A fingertip, or a soft cap pressed by one, works the switch of a cat toy through this part. Heights are from the outer face of the toy's hub, on the button's axis.

- It passes a 4.7 mm round hole in a 1.2 mm wall.
- Switch: a 2.4 mm round stem, its tip at -4.25 mm, moves 0.2 mm at 3.5 N. The switch's body starts at -6.25.
- Behind the wall, a metal socket stands 3.4 mm from the axis on one side and a housing wall 2.9 mm on the other.
- A charging plug's body comes within 1.75 mm of the axis, at +0.45 mm, and must not press the button.
- The cap's boss waits at +1.2 mm.
- It can't fall out, and must stay upright on the switch while the hub is lowered over it.
- Need per year: 300,000.

Two things shape the top: a finger must find it, and a plug must miss it. It stands 0.6 mm proud in the middle, and its crown falls by 0.3 mm to the edge, so it lies just under the plug's body where the two overlap.

The button is 4.4 mm across, for 0.3 mm of play in the hole. A 5.4 mm flange behind the wall keeps it in. The flange passes both the socket and the housing wall, and sits 0.3 mm clear of the wall when the button rests on the switch, so it never holds the switch down.

At the foot a cup, 2.6 mm wide and 1.3 deep, fits over the stem and keeps the button standing during assembly. It ends 0.7 mm above the switch's body, more than the travel. A narrower hole runs on up the middle, so that the walls are of more even thickness.

It is injection moulded in ABS, parted and gated at the flange, where no mark shows.

The part in CadQuery (millimetres):

```python
"""Button, drawn on its own axis with Z outward; the hub's outer face, the brief's zero, is at Z = HUB_FACE."""

import math
import cadquery as cq

DRAFT = 0.7
LEAD = 0.3  # lead-in chamfers
FIT = 0.2  # play of the cup on the switch's stem
WALL = 1.2
HUB_FACE = 22.35
USB_H = 9.25
BUTTON_D, BUTTON_PROUD, BUTTON_CROWN = 4.4, 0.6, 0.3  # the crown clears the body of a USB-C plug
BUTTON_FLOAT = 0.3
FLANGE_D, FLANGE_T = 5.4, 1
STEM_D, STEM_CUP, BUTTON_CORE = 2.4, 1.3, 1.5  # the button stands on the stem by a cup while the hub is lowered over it
BOARD_TOP = HUB_FACE - USB_H
SWITCH_H = 5

BUTTON_TOP = HUB_FACE + BUTTON_PROUD


def bore(d, mouth, floor, lead=LEAD, draft=0):
    """A hole along Z, with a lead-in at its mouth; d holds at half its depth."""
    way, lean = math.copysign(1, floor - mouth), abs(floor - mouth) / 2 * math.tan(math.radians(draft))
    return (
        cq.Workplane("XZ")
        .polyline([(0, mouth), (d / 2 + lean + lead, mouth), (d / 2 + lean, mouth + way * lead), (d / 2 - lean, floor), (0, floor)])
        .close()
        .revolve(360, (0, 0, 0), (0, 1, 0))
    )


under, foot, r = HUB_FACE - WALL - BUTTON_FLOAT, BOARD_TOP + SWITCH_H - STEM_CUP, BUTTON_D / 2
foot_r = r - (under - FLANGE_T - foot) * math.tan(math.radians(1))
crown_r = (r**2 + BUTTON_CROWN**2) / (2 * BUTTON_CROWN)
half = math.asin(r / crown_r) / 2

result = (
    cq.Workplane("XZ")
    .moveTo(0, foot)
    .lineTo(foot_r, foot)
    .lineTo(r, under - FLANGE_T)
    .lineTo(FLANGE_D / 2, under - FLANGE_T)
    .lineTo(FLANGE_D / 2, under)
    .lineTo(r, under)
    .lineTo(r, BUTTON_TOP - BUTTON_CROWN)
    .threePointArc((crown_r * math.sin(half), BUTTON_TOP - crown_r * (1 - math.cos(half))), (0, BUTTON_TOP))
    .close()
    .revolve(360, (0, 0, 0), (0, 1, 0))
    .cut(bore(STEM_D + FIT, foot, foot + STEM_CUP, 0.2))
    .cut(bore(BUTTON_CORE, foot + STEM_CUP, under, 0.05, DRAFT))
)
```
